- One of two equal end pieces that hold the three rollers of a peristaltic pump and turn them.
- Datum: shaft axis, z 0 midway along the rollers, where the two pieces meet; mm.
- Shaft: 6 mm with a flat 2.5 from its axis. It must drive the pieces by the flat and hold them without screws.
- Roller pins: three, 4 × 20 steel, 13.4 from the axis, shared by both pieces.
- Rollers: 14 across, 14 long, turning freely.
- The pump's lid is 12 from the datum. On the other side the heads of two motor screws, 10 from the axis, come within 11.35 of it. The track round the rollers has a 23 mm radius, with a tube in between.
- Up to 0.9 N m at 700 rpm.
- 40,000 a year.

Forty thousand a year and a flatted bore call for a moulding, and glass-filled nylon is stiff enough to keep the pins parallel. Two equal pieces meeting hub to hub need only one mould.

Each is a 3.6 mm flange on a hub 11.8 mm across. The flange starts at 7.3 mm, which leaves the rollers 0.3 mm free at each end, and ends at 10.9 mm, 1.1 mm short of the lid and, on the motor's side, 0.45 mm short of the screw heads. At 36.8 mm across it stays inside the rollers' outer edge, so only the rollers press the tube.

The bore is 5.96 mm, a press fit on the shaft, but only for the last 2.8 mm. Below that it widens by 0.6° so that the core comes out. The flat runs the whole length.

The pins are pressed into 3.97 mm holes, 2.7 mm deep, with 2 mm holes behind them. Peak torque gives 0.9 / 0.0134 = 67 N. The tube lies round only half a turn, so at times one roller takes it all: 34 N at each of its two pin ends, or 3 MPa on 4 × 2.7 mm. Even 200 N of squeeze from the tube would add only 9 MPa, which the nylon bears.

The model, in FreeCAD:

```python
"""Roller carrier. Two of these, hub to hub, hold a pump's three pins; z = 0 is where they meet."""

import math
import FreeCAD as App
import Part
from FreeCAD import Vector

DRAFT = 0.6
PINCH_R = 13.4
PINCH_L = 14
CARRIER_T = 3.6
PIN_L = 20
UP, DOWN = Vector(0, 0, 1), Vector(0, 0, -1)


def tan(angle):
    return math.tan(math.radians(angle))


def polar(r, angle):
    return r * math.cos(math.radians(angle)), r * math.sin(math.radians(angle))


def bolt_circle(d, count=4, first=45):
    return [polar(d / 2, first + k * 360 / count) for k in range(count)]


def post(at, d, height, draft, way=UP):
    """Feature: a round boss, d across at its root and narrowing by the draft."""
    return Part.makeCone(d / 2, d / 2 - height * tan(draft), height, at, way)


def hole(at, d, depth, way=UP):
    """Feature: a hole, d across at its mouth."""
    return Part.makeCylinder(d / 2, depth, at, way)


def d_wire(z, r, flat):
    """A level circle of radius r, cut off by a flat toward +y."""
    x = math.sqrt(r**2 - flat**2)
    right, left = Vector(x, flat, z), Vector(-x, flat, z)
    arc = Part.Arc(left, Vector(0, -r, z), right)
    return Part.Wire([arc.toShape(), Part.LineSegment(right, left).toShape()])


def d_bore(z, d, flat, land, lead, way):
    """Feature: the bore for a shaft with a flat toward +y. The flat drives over the whole length: from z it is drafted along way, and the land that grips lies behind."""
    sketch = d_wire(z, d / 2, flat)
    grow = lead * tan(DRAFT)
    mouth = d_wire(z + lead * way.z, d / 2 + grow, flat + grow)
    return [
        Part.Face(sketch).extrude(way * -land),
        Part.makeLoft([sketch, mouth], True, True),
    ]


inner = PINCH_L / 2 + 0.3
carrier = post(Vector(0, 0, inner + CARRIER_T), 2 * PINCH_R + 10, CARRIER_T, 1, DOWN)
carrier = carrier.fuse(post(Vector(0, 0, inner), 11.8, inner, 1, DOWN)).removeSplitter()
for tool in d_bore(inner + 0.8, 5.96, 2.5, CARRIER_T, inner + 1, DOWN):
    carrier = carrier.cut(tool)
for x, y in bolt_circle(2 * PINCH_R, 3, 90):
    carrier = carrier.cut(hole(Vector(x, y, inner), 3.97, PIN_L / 2 - inner))
    carrier = carrier.cut(hole(Vector(x, y, inner), 2, CARRIER_T))

result = carrier.removeSplitter()
Part.show(result)
```
